Cooling air enters our benchtop robot through the floor of its plastic base, at the end away from the mains. Make a guard for that opening which lets the air in and keeps fingers out.

Take the end edge of the chassis, a 6 mm aluminium plate, as the datum. The opening begins 15.5 mm beyond this edge, ends at 43.5 mm, and is 168 mm wide with 6 mm corner radii. At its outer end the rim stands 2.7 mm higher than the chassis's top, so a guard lying on the chassis has to fit inside it. The last 20 mm of the chassis are free for fixing, between posts 172 mm apart. It has four M4 threads there, 7 mm from the edge: seen from above and looking outward, they are 38 and 72 mm to the right of the middle, and 58 and 74 mm to the left.

A 40 mm fan at the far end draws the air. Its open ring is 38 mm outside and 20 mm inside, or 820 mm², and the guard shouldn't be the narrower passage. The only load is a hand reaching under the raised end to lift the base. Metal parts are to be earthed through the chassis. We need 400 a year.

A flat plate is enough here: it lies on the chassis and reaches out over the opening. I cut it by laser from 1.5 mm steel DC01 and paint it, except where it touches the chassis, so that the contact earths it.

It is 57.5 x 166 mm. That leaves 1 mm at each side of the 168 mm opening and 1 mm at its end, and the 4 mm corners pass the opening's 6 mm radii. At the other end it overlaps the chassis by 15 mm, where four 5 mm holes take M4 screws.

The air passes 19 slots, each 18 x 4 mm, at 8 mm pitch. One slot has 14 x 4 + π x 2² = 68.6 mm², so together they give 1,300 mm², against the fan's 820. At 4 mm wide they are too narrow for a finger, and 4 mm of steel stays between them. All of them lie over the opening and none over the chassis.

The model, in build123d:

```python
"""Vent plate.

The origin is the middle of its underside, which lies on the chassis; x points outward, and the chassis's end edge is at x = -13.75.
HATCH_X, TAB_X, VENT_X and the x of TAB_XY count from the middle of the base, 318 mm inside that edge; HATCH_X is negative, as the opening is at the base's -x end.
"""

from build123d import *

HATCH_X = -347.5
HATCH_R = 6
SHEET = 1.5
TAB_X = 303
TAB_W = 166
TAB_XY = [(311, y) for y in (-72, -38, 58, 74)]
VENT_X, VENT_SLOT, VENT_PITCH, VENTS = 360.5, (18, 4), 8, 19

with BuildPart() as plate:
    with BuildSketch():
        RectangleRounded(VENT_X - TAB_X, TAB_W, HATCH_R - 2)
        with Locations((-HATCH_X - (VENT_X + TAB_X) / 2, 0)), GridLocations(0, VENT_PITCH, 1, VENTS):
            SlotOverall(*VENT_SLOT, mode=Mode.SUBTRACT)
        with Locations(*[(x - (VENT_X + TAB_X) / 2, y) for x, y in TAB_XY]):
            Circle(2.5, mode=Mode.SUBTRACT)
    extrude(amount=SHEET)

result = plate.part
```
